Design the lid of a timer box that stands on a lubrication pump, among machine tools. It covers 230 V boards and gives their leads room to loop above the box's rim.

1. The box's rim is 108 x 105 mm outside, with 4 mm corner radii.
2. Inside the rim's edge a lip rises 2 mm. It measures 104.8 x 101.8 mm outside, with 3 mm corner radii.
3. A foam gasket, 2 mm thick when free, lies on the lip and must be squeezed to 1.4 mm, however hard the screws are tightened.
4. At the front left and back right corners, posts about 10 mm square rise level with the lip. Each holds an M4 insert 8 mm long, flush with its top, at (-47.5, -46) and (47.5, 46) mm from the box's centre.
5. The screws are driven from above. Splash that gets past their heads must not reach the boards.
6. Protection is IP54, against coolant and oil, at 10 to 40 C.
7. Height above the rim is at most 70 mm.
8. Production is 4,000 a year.

The joint decides the rim. A rebate 3.4 mm deep goes over the 2 mm lip and leaves 1.4 mm for the foam. Outside it, a land 1.45 mm wide seats hard on the box, so tightening the screws further does not crush the gasket. The rebate clears the lip by 0.15 mm a side, which also centres the lid.

Each screw runs down a post moulded into the corner over the full height. Water that passes the head stays in that hole, apart from the room with the boards, and meets the gasket at the bottom. The holes taper from 5.3 mm at the rim to 4.5 mm at the top, so their core pins draw out.

The lid is 38 mm high. An M4 x 45 screw then reaches 45 - 38 + 2 = 9 mm below the top of the insert and uses all 8 mm of its thread.

Flame-retardant ABS suits the mains voltage, and the quantity pays for an injection mould. Walls and top are 3 mm, the sides have 1 degree of draft, and the upper edges are rounded to 2.5 mm.

The model, in CadQuery:

```python
"""Box lid."""

import math
import cadquery as cq

DRAFT, CORNER_R = 1, 0.8  # draft in degrees; radius round the ceiling inside
M4_CLEAR = 4.5
BOX_L = 108
BOX_W = 105
BOX_R = 4
BOX_WALL = 3
LID_H = 38
LIP_W, LIP_H, LIP_PLAY = 1.4, 2, 0.15
FOAM_GAP = 1.4
LID_SCREWS = [(s * (BOX_L / 2 - 6.5), s * (BOX_W / 2 - 6.5)) for s in (-1, 1)]
POST_R = 5


def drafted(length, width, radius, height):
    """A rounded block that narrows by the draft over the height."""
    outline = cq.Sketch().rect(length, width).vertices().fillet(radius)
    return cq.Workplane("XY").placeSketch(outline).extrude(height, taper=DRAFT)


def corner_posts(far):
    """Screw posts in two corners, growing away from the rim."""
    post = (
        drafted(4 * POST_R, 4 * POST_R, POST_R, far)
        .rotate((0, 0, 0), (1, 0, 0), 180)
        .translate((0, 0, far))
        .val()
    )
    return (
        cq.Workplane("XY")
        .pushPoints([(x + math.copysign(POST_R, x), y + math.copysign(POST_R, y)) for x, y in LID_SCREWS])
        .eachpoint(lambda loc: post.moved(loc))
    )


LIP_IN = BOX_WALL - LIP_W

room = (
    drafted(BOX_L - 2 * BOX_WALL, BOX_W - 2 * BOX_WALL, BOX_R - 2, LID_H - BOX_WALL)
    .cut(corner_posts(LID_H))
    .faces(">Z")
    .edges()
    .fillet(CORNER_R)
)

skirt = LIP_IN - LIP_PLAY  # it seats on the box, and so sets the squeeze of the gasket in the rebate
rebate = drafted(BOX_L - 2 * skirt, BOX_W - 2 * skirt, BOX_R - 1, LIP_H + FOAM_GAP)

screw_hole = cq.Solid.makeCone(M4_CLEAR / 2 + 0.4, M4_CLEAR / 2, LID_H)
screw_holes = cq.Workplane("XY").pushPoints(LID_SCREWS).eachpoint(lambda loc: screw_hole.moved(loc))

lid = (
    drafted(BOX_L, BOX_W, BOX_R, LID_H)
    .faces(">Z")
    .edges()
    .fillet(2.5)
    .cut(room)
    .cut(rebate)
    .cut(screw_holes)
)

result = lid
```
